A freezer door seals with a magnetic gasket frame. Please design its two upright lengths; two level lengths join them at the corners, and the corner points are 695 mm apart.

Sizes are from the middle of the channel that holds the gasket in the door's back. The channel's mouth is 4.4 mm wide between lips 1.2 mm thick. Behind them it is 9.4 mm wide, narrowing, and 7 mm deep in all. The cabinet's steel front is 16 mm away, give or take 2 mm, and runs from 7.5 mm inward to 17.5 mm outward. On the handle side, a pusher that opens the door comes as close as 10 mm on the outside.

A magnetic strip of 9 × 3 × 685 mm goes inside. The door's closer presses the edge with less than 1 N, so the gasket can't count on being squeezed. It has −35 °C on one side and room air on the other, and is cleaned with detergent and 70% ethanol. It must be replaceable by hand. We need 4,000 a year.

With under 1 N from the closer, the gasket must pull itself onto the steel. The magnet sits right behind the sealing face, with only 0.6 mm of TPE in front, since every extra gap weakens its pull. Behind it, a waisted bellows with walls of about 0.6 mm lets the face move 2 mm either way, but only if air can get in and out of it. Unstressed, the section is exactly 16 mm high.

It is 22 mm wide: 13 mm inward, but only 9 mm outward, which leaves 1 mm to the pusher. Its chambers also hold still air against the cold.

The foot is a dart, 6 mm across its barbs and 2 mm at the tip. It pushes in by hand and catches 0.8 mm behind each lip; a pull brings it out again.

The section is the same all along but for a vent hole, so it is extruded, cut at 45° and punched. Each length measures 695 mm along the foot. TPE stays supple in the cold, and its mitres can be welded to the level lengths, which also shuts the magnets in.

Without a vent, the welds would shut the bellows' air in too. Moving out 2 mm all round takes its chamber from about 178 to 219 mm² in section, so the pressure inside would drop by about 0.19 bar and pull the face back with some 40 N on every 100 mm, far more than a flexible magnet can hold. So each length has a 2 mm vent hole at mid-length, through the waist of the bellows' inward wall only: the air there is dry, and the outward wall stays tight. The level lengths' bellows open into these at the mitres, and breathe through the same holes.

The part in OpenSCAD (millimetres):

```openscad
// Side gasket.

$fn = 96;

SEAL_Z = [62, 757];
SIDES = [-1, 1];
eps = 1;

function span(half, middle = 0) = [middle - half, middle + half];

GASKET = [[-13, 0], [-2, 0], [-2, -1.3], [-3, -1.3], [-1, -5], [1, -5], [3, -1.3], [2, -1.3], [2, 0], [9, 0], [9, 3], [4, 7],
          [9, 11], [9, 16], [-13, 16], [-13, 11], [-8, 7], [-13, 3]];
BAND = [span(4.5), [12.4, 15.4]];
GASKET_CHAMBERS = [
    [[-12.4, 1], [8.4, 1], [8.4, 2.7], [3, 7], [8.4, 11.3], [8.4, 11.8], [-12.4, 11.8], [-12.4, 11.3], [-7, 7], [-12.4, 2.7]],
    for (across = [[-12.4, -5.1], BAND[0], [5.1, 8.4]])
        [[across[0], BAND[1][0]], [across[1], BAND[1][0]], [across[1], BAND[1][1]], [across[0], BAND[1][1]]]
];
SEAL_LONG = SEAL_Z[1] - SEAL_Z[0];
length = SEAL_LONG;
VENT_D = 2;
WAIST_Z = 7;

module profile() {
    difference() {
        polygon(GASKET);
        for (chamber = GASKET_CHAMBERS)
            polygon(chamber);
    }
}

// Plan of the gasket between its 45 degree mitres, length long at y = 0
module mitred_plan() {
    low = -13 - eps;
    high = 9 + eps;
    polygon([
        for (s = SIDES) [s * (length / 2 + low), low],
        for (s = SIDES) [-s * (length / 2 + high), high]
    ]);
}

module gasket() {
    difference() {
        intersection() {
            rotate([90, 0, 90])
                linear_extrude(height = 2 * length, center = true)
                    profile();
            translate([0, 0, -5 - eps])
                linear_extrude(height = 21 + 2 * eps)
                    mitred_plan();
        }
        // Vent through the inward wall only; it ends inside the bellows
        translate([0, -13 - eps, WAIST_Z])
            rotate([-90, 0, 0])
                cylinder(d = VENT_D, h = 11 + eps);
    }
}

gasket();
```
